A robot's wrist joints each need a carrier that lines up a motor's stator with its gear and its rear bearing. Count backward from the rear face of the gear's flange. The gear's body, 59.96 mm across, reaches to 13 mm. The stator is 60 mm across and lies from 16 to 36 mm. The shaft's bearing, 20 x 32 x 7 mm, ends at 47 mm, where a 64 mm brake is fixed by three M3 screws on a 50 mm circle. Twelve M3 screws on a 74 mm circle come through the gear's flange into a cast housing, which is bored 80 mm up to a shoulder at 3 mm and then 68 mm. A 3 mm clocking pin, pressed into the gear's flange on the same circle midway between two screws, reaches into the casting too. The motor's leads must get out to the rear through the brake's own 6 mm hole, 25 mm from the axis. Seen from the front and counterclockwise from the pin, that hole sits at 150 degrees and the brake's screws at 60, 180 and 300. Peak torque is 70 Nm, the stator gives off heat, and 120 are needed a year.

Gear, stator and bearing must share an axis, so I put all three seats in one turned piece of 6061, which also leads the stator's heat away.

One 60 mm bore takes the gear's body at the front and the bonded stator behind it, up to a small ledge. The wall round them is 3 mm, which makes the outside 66 mm and leaves 1 mm of air in the casting. Behind the stator a 9 mm thick end wall holds the bearing against a 2 mm lip and gives the brake's screws their thread. A 6 mm hole beside the bearing lets the leads out.

At the front, a 3 mm flange of 79.93 mm is clamped between gear and casting. It has clearance holes for the twelve screws and a 3.02 mm hole for the pin. The clamp carries 12 x 2.1 kN x 0.15 x 0.037 m = 140 Nm by friction, twice the peak.

The part in FreeCAD (millimetres):

```python
"""Small motor housing. Z = 0 is the casting's front face and +Z points to the front; the rear face of the gear's flange lies at z = -14."""

import math
import FreeCAD as App
import Part
from FreeCAD import Vector

CLEAR = {3: 3.4, 4: 4.5, 5: 5.5, 6: 6.6, 8: 9, 10: 11}
LEAD_IN = 0.5
PILOT_PLAY = 0.07
PIN_PLAY = 0.02
LEAD_ANGLE = 150
LEAD_HOLE = 6

gear_d = 80  # the strain wave gear's flange
gear_t = 10
gear_pcd = 74
gear_screw = (3, 20, 12)  # diameter, length, count
gear_length = 27
body_d = 60  # gear body and stator
web = 5  # of the output flange
motor_wall = 3
stator_l = 20
bearing = (20, 32, 7, 23.8)  # bore, outside, width, inner ring's outside
brake = (64, 14, 50, 3, 20)  # diameter, thickness, screw circle, screw, screw length

z_gear = -gear_screw[0] - 1
z_flange = z_gear - gear_t
z_shoulder = z_flange - gear_screw[0]
z_stator = -gear_length - 3 - stator_l
z_wall = z_stator - 2
z_bearing = z_wall - 2
z_brake = z_bearing - bearing[2]
motor_d = body_d + 2 * motor_wall


def polar(radius, angle):
    return radius * math.cos(math.radians(angle)), radius * math.sin(math.radians(angle))


lead_at = polar(body_d * 0.4 + 1, LEAD_ANGLE)
pin = (gear_screw[0], 2 * web, gear_screw[0] - 1)  # head, length, shank: one diamond pin clocks both housings on the gear, and one the flange
case_pin_at = (gear_pcd / 2, 0)


def circle_of(pcd, count, start=0):
    return [polar(pcd / 2, start + 360 * k / count) for k in range(count)]


def turned(points):
    """A half section (diameter, z), to be revolved about Z."""
    corners = [Vector(d / 2, 0, z) for d, z in points]
    return Part.Face(Part.makePolygon(corners + corners[:1]))


def bore(d, depth, spot, z):
    return Part.makeCylinder(d / 2, depth, Vector(*spot, z - depth))


gear_screws = circle_of(gear_pcd, gear_screw[2], 180 / gear_screw[2])
brake_screws = circle_of(brake[2], 3, 60)

lip, flange = bearing[1] - 3, gear_d - PILOT_PLAY
motor_housing_section = [
    (body_d + 2 * LEAD_IN, z_flange), (flange, z_flange), (flange, z_shoulder + LEAD_IN), (flange - 2 * LEAD_IN, z_shoulder), (motor_d, z_shoulder),
    (motor_d, z_brake + 1), (motor_d - 2, z_brake), (bearing[1] + 2 * LEAD_IN, z_brake), (bearing[1], z_brake + LEAD_IN), (bearing[1], z_bearing),
    (lip, z_bearing), (lip, z_wall), (body_d - 3, z_wall), (body_d - 3, z_stator), (body_d, z_stator), (body_d, z_flange - LEAD_IN)]

housing = turned(motor_housing_section).revolve(Vector(0, 0, 0), Vector(0, 0, 1), 360)

holes = [bore(CLEAR[gear_screw[0]], z_flange - z_shoulder, p, z_flange) for p in gear_screws]
holes += [bore(brake[3], z_wall - z_brake, p, z_wall) for p in brake_screws]
holes.append(bore(LEAD_HOLE, z_wall - z_brake, lead_at, z_wall))
holes.append(bore(pin[0] + PIN_PLAY, z_flange - z_shoulder, case_pin_at, z_flange))

result = housing.cut(holes)
Part.show(result)
```
